A robot's turret turns on a hollow reducer; this plate joins the two and carries the motor. Datum: the reducer case's top, z = 0, on its axis.

- Reducer case: 360 mm across, open inside to 298 mm, fourteen M12 threads on a 330 circle, every 22.5° from 11.25°, with none at 258.75 and 281.25°.
- A fixed ring, 412 mm across, ends at z = -9. It has a 4 mm gauge hole in its side at 90°, for the axis's zero.
- Motor on top at (0, -120): pilot 114.3, four M12 on a 200 circle at 45°. Its 52 mm pinion has teeth 30 to 54 mm below the motor's face and meshes with a gear at z = -27 to -5.
- Turret on top: M12 threads at radius 205, at 6, -10, -26, -42, 174, 190, 206 and 222°; 10 mm dowels at -18 and 198°.
- A 55 mm tube with a 50 mm bore hangs from the centre for cables.
- The gears need greasing from outside.
- 6.3 kN m peak torque.
- 60 a year.

The pinion fixes the motor's face at z = 26. With a 4 mm deep seat for the reducer case, the plate becomes 30 mm thick. It is S355, 476 mm across, milled on both sides.

The screws into the turret go in from below and those into the reducer case from above, and their heads sink 13 mm. Those from below would otherwise strike the fixed ring, only 5 mm under the plate; those from above would lift turret and motor. The fourteen case screws pass clear of the motor's pilot and carry 6.3 / 0.165 / 14 = 2.7 kN each.

A 56 mm hole passes the pinion. The cable tube is held in a seat 22 mm deep, under a 50 mm opening. A drilling from the rim brings grease down into the room round the gears, 46 mm outside the large one's teeth, so it reaches them as the room fills; a second threaded hole lets it out. The drilling and the hole that leads down from it lie at 182°, midway between two turret screws; at 198° the drilling would break 0.4 mm into the floor of the dowel hole above it. The rim also has a 4 mm gauge hole and two flat pads.

The part in CadQuery (millimetres):

```python
"""Turret plate. Here z = 0 is its underside, 4 mm below the reducer case's top."""

import math
import cadquery as cq

PITCH = {8: 1.25, 12: 1.75}
CLEARANCE = {12: 13.5}
COUNTERBORE = {12: 20}
LEAD = 0.4  # lead-in of bores and spigots
EDGE = 0.3  # break on cut edges that a hand meets, where the piece is too large to tumble
DRILL_POINT = 140


def polar(r, angle):
    return r * math.cos(math.radians(angle)), r * math.sin(math.radians(angle))


def circle(d, count, start=0):
    return [polar(d / 2, start + 360 * k / count) for k in range(count)]


def top(x=0, y=0):
    return cq.Workplane("XY", origin=(x, y, TABLE_T))


def underside(z=0):
    """Looks down, so its own y is -Y."""
    return cq.Workplane(cq.Plane((0, 0, z), (1, 0, 0), (0, 0, -1)))


def radial(d, z, angle):
    """The plane that touches a round piece along Z."""
    return cq.Workplane(cq.Plane((*polar(d / 2, angle), z), (0, 0, 1), (*polar(1, angle), 0)))


def tapped(m, thread_depth, depth):
    """A blind tapped hole with its drill point, down from the origin."""
    r = (m - PITCH[m]) / 2
    point = r / math.tan(math.radians(DRILL_POINT / 2))
    return (
        cq.Workplane("XZ")
        .polyline([(0, 0), (m / 2, 0), (m / 2, -thread_depth), (r, -thread_depth), (r, -depth), (0, -depth - point)])
        .close()
        .revolve(360, (0, 0), (0, 1))
        .val()
    )


def mouths(body, d, z):
    """The round edges of that diameter at that height."""
    return body.edges("%CIRCLE").filter(
        lambda e: abs(e.radius() - d / 2) < 1e-3 and abs(e.Center().z - z) < 1e-3
    )


MOTOR_PILOT, MOTOR_HOLES = 114.3, 200
CASE_D = 360
CASE_SPOTS = [p for p in circle(330, 16, 11.25) if p[1] > -150]  # none under the motor's pilot
MOTOR_OFF = 2 * (96 + 24) / 2
TUBE_SEAL_D = 55
TUBE_BORE = 50
TUBE_SEAT = 22
TABLE_D, TABLE_T, TABLE_PILOT, TABLE_SINK = 476, 30, 4, 13
TURRET_SPOTS = [polar(205, a) for a in (6, -10, -26, -42, 174, 190, 206, 222)]
TURRET_DOWELS = [polar(205, a) for a in (-18, -162)]
GREASE_R, GREASE_ANGLE = 144, 182  # grease comes down into the room round the gears here, between two turret screws and clear of the dowel hole, and leaves by a plugged hole
RIM_PADS, RIM_PAD = (258, 304), (36, 8)  # two flat pads on the rim: their angles, width and height

# Outline
part = cq.Workplane("XY").circle(TABLE_D / 2).extrude(TABLE_T)
width, height = RIM_PAD
inner, outer = TABLE_D / 2 - height, TABLE_D / 2 + height
pad = (
    cq.Workplane("XY")
    .polyline([(inner, -width / 2 - 2 * height), (outer, -width / 2), (outer, width / 2), (inner, width / 2 + 2 * height)])
    .close()
    .extrude(TABLE_T)
)
for angle in RIM_PADS:
    part = part.union(pad.rotate((0, 0, 0), (0, 0, 1), angle))
part = (
    part.edges("|Z")
    .filter(lambda e: e.Center().y < -1 and math.hypot(e.Center().x, e.Center().y) < TABLE_D / 2 + 1)
    .fillet(16)
)
part = part.faces("|Z").edges().chamfer(EDGE)

# Seats of the reducer case, the motor and the tube's seal
part = part.copyWorkplane(cq.Workplane("XY")).circle(CASE_D / 2).cutBlind(TABLE_PILOT)
part = part.copyWorkplane(top(0, -MOTOR_OFF)).pushPoints([(0, 0)]).cboreHole(56, MOTOR_PILOT, 4)
part = part.copyWorkplane(underside(TABLE_PILOT)).pushPoints([(0, 0)]).cboreHole(TUBE_BORE, TUBE_SEAL_D, TUBE_SEAT)
for d, z in ((CASE_D, 0), (MOTOR_PILOT, TABLE_T), (TUBE_SEAL_D, TABLE_PILOT)):
    part = mouths(part, d, z).chamfer(LEAD)

# Screws to the turret and to the case
part = (
    part.copyWorkplane(underside())
    .pushPoints([(x, -y) for x, y in TURRET_SPOTS])
    .cboreHole(CLEARANCE[12], COUNTERBORE[12], TABLE_SINK)
)
part = part.copyWorkplane(top()).pushPoints(CASE_SPOTS).cboreHole(CLEARANCE[12], COUNTERBORE[12], TABLE_SINK)
for z in (0, TABLE_T):
    part = mouths(part, COUNTERBORE[12], z).chamfer(EDGE)

# Motor threads and turret dowels
motor_thread = tapped(12, 18, 18 + 3 * PITCH[12])
part = part.cut(
    top(0, -MOTOR_OFF).pushPoints(circle(MOTOR_HOLES, 4, 45)).eachpoint(lambda loc: motor_thread.moved(loc))
)
part = part.copyWorkplane(top()).pushPoints(TURRET_DOWELS).hole(10, 12)

# Grease nipple, passage and outlet
nipple_thread = tapped(8, 10, TABLE_D / 2 - GREASE_R)
part = part.cut(
    radial(TABLE_D, TABLE_T / 2, GREASE_ANGLE).pushPoints([(0, 0)]).eachpoint(lambda loc: nipple_thread.moved(loc))
)
part = (
    part.copyWorkplane(cq.Workplane("XY", origin=(0, 0, TABLE_PILOT)))
    .pushPoints([polar(GREASE_R, GREASE_ANGLE)])
    .circle(5)
    .cutBlind(TABLE_T / 2)
)
part = part.copyWorkplane(top()).pushPoints([(0, GREASE_R - 9)]).cboreHole(8 - PITCH[8], 8, 13)

# One on each side of a joint: a two-pin gauge enters both only at the axis's zero
part = part.copyWorkplane(radial(TABLE_D, TABLE_T / 2, 90)).pushPoints([(0, 0)]).hole(4, 8)

result = part
```
